When a learner's quadcopter lands nose-low, the front of its lower plate hits the ground first. Design a guard that takes those knocks and can be changed by itself.

It lies flat against the underside of the lower plate, which is 2.5 mm thick. Datum: the line through two M3 screws, 15.6 mm to each side of the craft's middle. The screws come from below, through guard and plate, into posts. The lower plate's nose reaches about 14 mm ahead of that line and 19.5 mm to each side. Its foremost points lie 10 mm to each side of the middle. Between them the front edge falls back to two notches, 6 mm to each side of the middle and just under 10 mm ahead of the line, with a rounded tongue between them that reaches 11 mm ahead.

Standing on its feet, the craft has 3.5 mm between the lower plate and the floor, and nothing may touch down there, screw heads included. Make 1,000 a year.

The 3.5 mm of floor clearance decides the thickness and the screws. A 2.5 mm plate leaves 1 mm free, but only if no head stands out. Both holes are therefore countersunk to 6.7 mm for flush M3 heads, which leaves 0.75 mm of straight hole under the cone.

The outline follows the lower plate's nose but stands about 1 mm proud at the flanks and nearly 2 mm at the front, so the guard meets the ground first. Behind the screws it ends in two short legs with a notch between them, since there is nothing to guard there.

It is routed from phenolic laminate. The piece is flat, and a worn one is changed by undoing two screws. How many knocks it survives is to be tested.

The model, in FreeCAD:

```python
"""Nose plate. Drawn countersunk side up; on the craft it is turned over, and the face at z = 0 lies against the lower plate.
The nose points to -y, and the line through the two screws is at y = -77.5."""

import math

import FreeCAD as App
import Part
from FreeCAD import Vector

PLATE_T = 2.5
NOSE_POST = (15.6, -77.5)
M3_CLEAR = 3.2
SINK_D = 6.7
NOSE_PLATE_EDGE = [(0, -91.2, 12), (6.3, -88.4, 1.2), (9.5, -94.3, 1.5), (17.5, -89.3, 8), (20.6, -81, 8), (20.6, -74, 4), (14.8, -66, 4), (7, -66, 3), (4, -72, 3)]


def rounded(corners):
    """A face from corners (x, y, radius)."""
    points = [Vector(x, y, 0) for x, y, r in corners]
    arcs = []
    for i, p in enumerate(points):
        r = corners[i][2]
        to_prev = (points[i - 1] - p).normalize()
        to_next = (points(i + 1) if callable(points) else points[(i + 1) % len(points)]) - p
        to_next.normalize()
        half_angle = to_prev.getAngle(to_next) / 2
        setback = r / math.tan(half_angle)
        middle = p + (to_prev + to_next).normalize() * (r / math.sin(half_angle) - r)
        arcs.append((p + to_prev * setback, middle, p + to_next * setback))
    edges = []
    for i, (start, middle, end) in enumerate(arcs):
        edges.append(Part.LineSegment(arcs[i - 1][2], start).toShape())
        edges.append(Part.Arc(start, middle, end).toShape())
    return Part.Face(Part.Wire(edges))


def both_sides(half):
    return half + [(-x, y, r) for x, y, r in reversed(half) if x]


def pair(x, y):
    return [(-x, y), (x, y)]


plate = rounded(both_sides(NOSE_PLATE_EDGE)).extrude(Vector(0, 0, PLATE_T))
sink_depth = (SINK_D - M3_CLEAR) / 2  # 90 degree countersink
for x, y in pair(*NOSE_POST):
    plate = plate.cut(Part.makeCylinder(M3_CLEAR / 2, PLATE_T, Vector(x, y, 0)))
    plate = plate.cut(Part.makeCone(M3_CLEAR / 2, SINK_D / 2, sink_depth, Vector(x, y, PLATE_T - sink_depth)))

result = plate
Part.show(result)
```
